On the back of a robot's ring finger the knuckle is open: the opening cord lies in a bare groove there. We want a piece that closes it and gives the finger a smooth back.

Measure from the knuckle pin's axis, z towards the fingertip and y to the back. The first finger bone is 17.5 mm wide and 17 mm deep at the knuckle, 34.5 mm long to the next pin, and may be recessed to take the piece. It is oval in section, and tapers to 15.5 mm by 15 mm near the next pin. The tongue inside the knuckle is rounded to 6 mm about the pin, and the cord's outer side runs at y = 5.4. The hand's own cover begins 6.4 mm behind the pin.

The finger closes by 85° towards the palm and carries the piece with it. Visitors touch it; it bears no other load. 20 a year are needed.

The underside is flat at y = 6.7. That clears the tongue by 0.7 mm, sinks the cover 1.8 mm into the bone's back at the knuckle and 0.9 mm at the cover's tip, and gives it a face to print on and to glue by.

It starts 6 mm behind the pin, 0.4 mm short of the hand's cover, so the knuckle looks closed when the finger is straight. As the finger bends, this edge swings forwards and away from the hand. At the other end it runs to 25.5 mm, 74% of the bone, and its outline finishes in a half ellipse 14 mm long. The outline is 16.5 mm wide, 0.5 mm less each side than the knuckle at its widest. But the bone is oval: at y = 7.5 it is only 9.6 mm wide at the knuckle, and narrower further on. A cover of the full outline, seated there, would stand out 3.5 to 4.5 mm over the bone's flanks, in ledges that catch on fingers and sleeves. So the underside lies lower, and the cover is trimmed to the bone's own oval. It lies flush, about 12 mm wide at the knuckle and 9 mm near the tip, where only the last 2 mm or so of the half ellipse remain. The bone's recess has to match: we ask the bone's designer to lower its floor by 0.8 mm, from y = 7.5 to y = 6.7.

The top is domed as the bone's back is, about 1.8 mm thick over the knuckle, and falls to about 0.9 mm at the tip. The bone's back lies at y = 7.6 there. A dome of its own, 1.3 mm thick on a seat at y = 7.5, would leave a step of 1.2 mm; trimming the cover to the bone takes this away too.

With no load to bear, filament-printed ABS does. It prints flat in 0.15 mm layers, which keep the steps on the dome small.

The model, in build123d:

```python
"""Ring finger cover."""

from collections import namedtuple
from functools import cache
from math import cos, radians, sin
from build123d import *

FULL = 2.3  # exponent of the oval sections
Hinge = namedtuple("Hinge", "width depth tongue nose arm pull angle facet")
Digit = namedtuple("Digit", "lengths hinges closed")
RING = Digit((34.5, 22, 27), (Hinge(17.5, 17, 8, 6, 5, 3.8, 85, 12), Hinge(15.5, 15, 7.5, 5.3, 4.2, 3.2, 85, 20), Hinge(14.2, 13.6, 7, 4.8, 3.7, 2.9, 80, 20)), 0.1)
COVER_SINK, COVER_SHARE = 1.8, 0.74  # a finger cover's seat under the link's back; how far along the link it reaches


def oval(z, x0, x1, y0, y1, inset=0, full=FULL):
    """A section between an ellipse and a rounded rectangle."""
    a, b, points = (x1 - x0) / 2 - inset, (y1 - y0) / 2 - inset, []
    for k in range(20):
        c, s = cos(radians(18 * k + 81)), sin(radians(18 * k + 81))
        reach = (abs(c) ** full + abs(s) ** full) ** (-1 / full)
        points.append(((x0 + x1) / 2 + a * reach * c, (y0 + y1) / 2 + b * reach * s, z))
    return Wire([Edge.make_spline(points, periodic=True, parameters=list(range(21)))])


@cache
def skin(rows, inset=0):
    return Solid.make_loft([oval(*row, inset) for row in rows])


def cover_seat(digit):
    return digit.hinges[0].depth / 2 - COVER_SINK


def cover_outline(digit, play=0):
    knuckle_hinge, end = digit.hinges[0], digit.lengths[0] * COVER_SHARE + play
    half = knuckle_hinge.width / 2 - 0.5 + play
    with BuildSketch(Plane.XZ.offset(-cover_seat(digit))) as sketch:
        with BuildLine():
            Polyline((half, end - 14), (half, -knuckle_hinge.nose - play), (-half, -knuckle_hinge.nose - play), (-half, end - 14))
            EllipticalCenterArc((0, end - 14), half, 14, start_angle=0, arc_size=180)
        make_face()
    return sketch.sketch


digit = RING

near, far, length = digit.hinges[0], digit.hinges[1], digit.lengths[0]
bone = (  # z, width and depth of the first finger bone's sections
    (-near.nose - 0.5, near.width, near.depth),
    (length * 0.15, near.width, near.depth),
    (length / 2, (near.width + far.width) / 2 - 0.3, (near.depth + far.depth) / 2 - 0.3),
    (length * 0.85, far.width, far.depth),
    (length + far.nose + 0.5, far.width - 0.4, far.depth - 0.6),
)
with BuildPart() as part:
    extrude(cover_outline(digit), amount=-6)
    add(skin(tuple((z, -width / 2, width / 2, -depth / 2, depth / 2) for z, width, depth in bone)), mode=Mode.INTERSECT)  # flush with the bone

result = part.part
```
